The lower run of a drive chain spans at least 743 mm between two wheel sprockets and would sag onto the sheet below it. It needs a support; 800 a year.

The chain is 06B: rollers 6.35 in diameter, 5.72 between the inner plates, plates 8.26 high. Its connecting link reaches 10.05 mm to each side. The rollers' undersides run 3.06 mm above an aluminium sheet. Chain speed is 1 m/s in both directions, and the load is only the chain's weight, about 3 N.

The sheet can be drilled for M4 screws from below. Measured along the run from its middle, there is free space beside the chain, on one side, within ±118 and from 283 to 318 each way; it reaches 23 mm from the chain's centre. Temperature may change by 25 K. No lubrication except what the chain carries.

Only 3 mm is free under the rollers, so the guide is a 3 mm acetal strip, 720 long and 16 wide. Acetal slides on steel with little lubricant.

The rollers should touch, not the link plates. A ridge, 5.2 wide, fits between the inner plates with 0.26 mm a side. The plates hang about 1 mm below the rollers, so grooves beside the ridge are 1.4 deep. They also cut across the roots of the ears, which lets the connecting link pass. The last 20 mm of the ridge slopes down at each end, to lead the chain on from either direction.

Four ears, at ±98 and ±294, reach into the free spaces. Acetal grows about 0.85 mm more than the sheet over 392 mm and 25 K. One ear therefore has a round hole and three have slots, which slide on 8 mm sleeves with 1.3 mm each way.

The outline is laser cut from sheet; grooves and ramps are milled.

CAD program (CadQuery, mm):

```python
"""Chain guide."""

import cadquery as cq

SIDES = (1, -1)
CHAIN_GUIDE, RIDGE, RIDGE_RAMP, RIDGE_ROOM = (720, 16, 3), (5.2, 1.4), 20, 9.525  # ridge: width, height; room for the links on each side
EAR, EAR_OUT, EAR_PITCH, EAR_SLOT = (20, 11.6), 16.5, 196, (10.6, 8.2)
UP = (True, True, False)

EARS = [((k - 1.5) * EAR_PITCH, EAR_OUT) for k in range(4)]


def chain_guide_plate():
    """A strip with four ears. One locates it, and three are slotted for its heat growth."""
    high, ear_length = CHAIN_GUIDE[2], EAR_OUT + EAR[1] / 2
    ears = (
        cq.Workplane("XY")
        .pushPoints([(x, ear_length / 2) for x, _ in EARS])
        .rect(EAR[0], ear_length)
        .extrude(high)
        .edges("|Z")
        .fillet(4)
    )
    return (
        cq.Workplane("XY")
        .box(*CHAIN_GUIDE, centered=UP)
        .edges("|Z")
        .fillet(3)
        .union(ears)
        .pushPoints([EARS[1]])
        .circle(EAR_SLOT[1] / 2)
        .cutThruAll()
        .pushPoints([EARS[0], *EARS[2:]])
        .slot2D(*EAR_SLOT)
        .cutThruAll()
    )


def make_chain_guide():
    """Carries the lower run of a travel chain from wheel to wheel. The rollers run on its ridge, between the link plates."""
    (length, _, high), floor = CHAIN_GUIDE, CHAIN_GUIDE[2] - RIDGE[1]
    guide = chain_guide_plate()
    for s in SIDES:
        room = (
            cq.Workplane("XY", origin=(0, s * (RIDGE[0] + RIDGE_ROOM) / 2, floor))
            .box(length, RIDGE_ROOM, high, centered=UP)
        )
        guide = guide.cut(room)
    for s in SIDES:
        ramp = (
            cq.Workplane("XZ")
            .polyline([(s * (length / 2 - RIDGE_RAMP), high), (s * length / 2, floor), (s * length / 2, high)])
            .close()
            .extrude(RIDGE[0], both=True)
        )
        guide = guide.cut(ramp)
    return guide


result = make_chain_guide()
```
